Inside a pool boat's hull a small gear motor sits in a dry can, and its shaft passes out through the hull's inner wall into a splash zone. One piece must carry the motor, hold the shaft's seal and close the can. Take the shaft's axis and the wall's dry face as datum. The wall is 2.5 mm thick, with an 11.6 mm hole on the axis, three 3.2 mm holes evenly spaced on a 22.5 mm radius, one of them straight below the axis, and two of 7 mm at 8.5 mm to each side for motor screw heads. The motor weighs 70 g, has a 7 mm pilot boss 2.5 mm long and two M3 holes 8.5 mm from the axis, and delivers up to 0.07 N m. Its two screws are M3 x 6 sealing screws, with an O-ring under the head. The lip seal is 4 x 8 x 3 mm. The can presses a 30 x 1.5 mm O-ring on the far side. The boats need 60,000 a year.

The seal lasts only if the shaft runs true in its lip. So the motor's pilot bore, 7.05 mm, and the seal's 8 mm bore are in the same part, one from each side, with a thin web and a 5 mm hole between them.

The seal sits in a spigot, 11.4 mm across and 4.3 mm long, that passes through the wall's hole and centres the drive there. This puts the seal partly within the wall's thickness and keeps the motor close.

The rest is a flat flange, 2.5 mm thick and 39 mm across, with three ears for the can's screws. Its far face is plain, as the O-ring needs. The motor's torque puts only 0.07 / 0.017 = 4 N on each of its two screws. Their holes open into the can inside its O-ring, so plain screws would let splashes in: the rings under their heads seal on the flange's near face.

It is moulded in ASA with a straight pull. Both bores have a lead-in, 0.35 mm at the seal's and 0.33 mm at the motor's, so the seal isn't cut as it is pressed home.

The model, in FreeCAD:

```python
"""Drive cover. The gear motor is screwed to it, with its boss in the bore behind the shaft seal; the seal's hub is a spigot in the inner wall.

The shaft's axis is z, which points toward the motor and is measured from the boat's middle: the wall's dry face lies at z = 128.5.
"""

import math
import FreeCAD as App
import Part
from FreeCAD import Vector

WALL = 2.5
CLEAR = 3.2
WALL_X = 126
GEARMOTOR_X = (WALL_X + 2 * WALL, 171)
GEARMOTOR_BOSS = 7
GEARMOTOR_HOLES = [(-8.5, 0), (8.5, 0)]
SEAL_D, SEAL_L, SEAL_X, SEAL_HUB = 8, 3, 124.2, 11.4  # lip seal 4x8x3
EAR_ANGLES = (30, 150, 270)
CAN_EARS = [(22.5 * math.cos(math.radians(a)), 22.5 * math.sin(math.radians(a))) for a in EAR_ANGLES]


def lean(degrees):
    return math.tan(math.radians(degrees))


def rod(centre, diameter, start, end, draft=0):
    """A boss, pin or hole of that diameter at start."""
    base, direction, length = Vector(*centre, start), Vector(0, 0, end - start), abs(end - start)
    if not draft:
        return Part.makeCylinder(diameter / 2, length, base, direction)
    return Part.makeCone(diameter / 2, diameter / 2 - length * lean(draft), length, base, direction)


def can_flange(start, end):
    def polar(radius, degrees):
        a = math.radians(degrees)
        return Vector(radius * math.cos(a), radius * math.sin(a), start)

    # half the angle that an ear takes of the round rim
    half = math.degrees(math.acos((19.5**2 + 22.5**2 - 4.6**2) / (2 * 19.5 * 22.5)))
    edges = []
    for a in EAR_ANGLES:
        edges.append(Part.Arc(polar(19.5, a - half), polar(22.5 + 4.6, a), polar(19.5, a + half)).toShape())
        edges.append(Part.Arc(polar(19.5, a + half), polar(19.5, a + 60), polar(19.5, a + 120 - half)).toShape())
    return Part.Face(Part.Wire(edges)).extrude(Vector(0, 0, end - start))


face, motor = WALL_X + WALL, GEARMOTOR_X[0]
cover = can_flange(face, motor).fuse(rod((0, 0), SEAL_HUB, face, SEAL_X, 2)).removeSplitter()

holes = [
    rod((0, 0), SEAL_D, SEAL_X, SEAL_X + SEAL_L),
    rod((0, 0), 5, SEAL_X, motor),
    rod((0, 0), GEARMOTOR_BOSS + 0.05, motor, motor - 2.7),
]
holes += [rod((0, 0), size + 0.7, mouth, mouth + way * 0.4, 45) for size, mouth, way in ((SEAL_D, SEAL_X, 1), (GEARMOTOR_BOSS, motor, -1))]
holes += [rod(at, CLEAR, face, motor) for at in CAN_EARS + GEARMOTOR_HOLES]
for hole in holes:
    cover = cover.cut(hole)

result = cover
Part.show(result)
```
